- Job: softens the end stops of a robot's shoulder. One sits on each side of the arm.
- Datum: shoulder axis; z along the arm, x across it.
- It rides on two round bars of 26 mm diameter, at (38, 138) and (38, 176).
- Backward stop: a flat lid, 82 mm from the axis, its normal 59° from z toward +x. Metal backs it from 48 to 67 mm off the arm's middle plane. On each side a screw head, 7.6 mm across and 2.2 mm high, stands on it at (28.4, 112.5), 62 mm off that plane.
- Forward stop, on one side of the arm only: a flat steel face, 68 mm from the axis, its normal 31° from z toward −x.
- The piece lies beyond both faces, seen from the axis.
- Room along the bars: from 43 to 70 mm off the middle plane.
- Load: about 2 kN on the lid and 3 kN on the steel face, if the drive keeps pushing.
- Spray booth air with paint mist; 600 a year.

The two stop faces are at right angles in the arm's frame, so one plate can serve both. Its outline has a 63 mm flat for the lid and a 30 mm flat for the steel face, with a 6 mm radius between them. Flats spread the load; a rounded pad would meet the faces on a line. Both faces are met flush. For that the lid's flat has a notch 14 mm wide and 5 mm deep, cut through the whole thickness, with its middle 7.7 mm from the end of the 6 mm radius: a plain flat would land first on the lid's screw head, which stands 2.2 mm proud. The head lies about 82 mm from the axis both along the lid and square to it, so there the plate slides as far as it closes. On the side toward the holes the head thus needs 3.8 + 2.2 = 6 mm of the notch's 7; on the other side 3.2 mm are left for the slide while the rubber is squeezed. The notch's inner corners have a 2 mm radius, so that the rubber doesn't tear from them. Between notch and nearer hole 7.4 mm of rubber remain.

The plate is 25 mm thick. That covers the lid's 19 mm backed strip and leaves 2 mm of the room free.

Two 25 mm holes are stretched over the 26 mm bars, so the plate grips without screws, and two bars keep it from turning. About 9 mm of rubber stands between the lid's flat and the nearer bar, and 18 mm behind the other flat.

Hard NBR, 90 Shore A, carries the load. Water jet cuts it from thick sheet without a mould. Ketones swell NBR, so it is a piece to inspect and replace.

The model, in CadQuery:

```python
"""Stop buffer. Stops the arm on the lid at 102 degrees back from upright, and on the steel face at 137 degrees forward.
The origin is on the shoulder axis; x lies across the arm, y along it (the brief's z), and z along the bars, from one face of the plate"""

import math
import cadquery as cq

TIES = [(38, 138), (38, 176)]
BUFFER_T, BUFFER_BORE = 25, 25
STOP_BUFFER = [(37.5, 109, 6), (63, 124.3, 6), (*TIES[1], 19), (5, 163, 6)]
LID_SCREW, LID_ANGLE = (28.4, 112.5), -59  # a screw head on the lid, and the way of the lid's flat
NOTCH, NOTCH_DEEP, NOTCH_R = 14, 5, 2  # clears that head


def outline(circles):
    """A closed wire of arcs and their tangents, anticlockwise round circles (x, y, r)."""
    pairs = list(zip(circles, circles[1:] + circles[:1]))
    normals = [
        math.atan2(by - ay, bx - ax) - math.acos((r - s) / math.hypot(bx - ax, by - ay))
        for (ax, ay, r), (bx, by, s) in pairs
    ]
    wire = cq.Workplane("XY")
    for k, (x, y, r) in enumerate(circles):
        start = normals[k - 1]
        turn = (normals[k] - start) % math.tau
        first, middle, last = [
            (x + r * math.cos(start + turn * f), y + r * math.sin(start + turn * f)) for f in (0, 0.5, 1)
        ]
        wire = wire.lineTo(*first) if k else wire.moveTo(*first)
        wire = wire.threePointArc(middle, last)
    return wire.close()


pad = outline(STOP_BUFFER).pushPoints(TIES).circle(BUFFER_BORE / 2).extrude(BUFFER_T)

# on the flat's edge, so half of the rectangle lies in the plate
notch = (
    cq.Workplane("XY", origin=(*LID_SCREW, 0))
    .transformed(rotate=(0, 0, LID_ANGLE))
    .rect(NOTCH, 2 * NOTCH_DEEP)
    .extrude(BUFFER_T)
    .edges("|Z")
    .fillet(NOTCH_R)
)

result = pad.cut(notch)
```
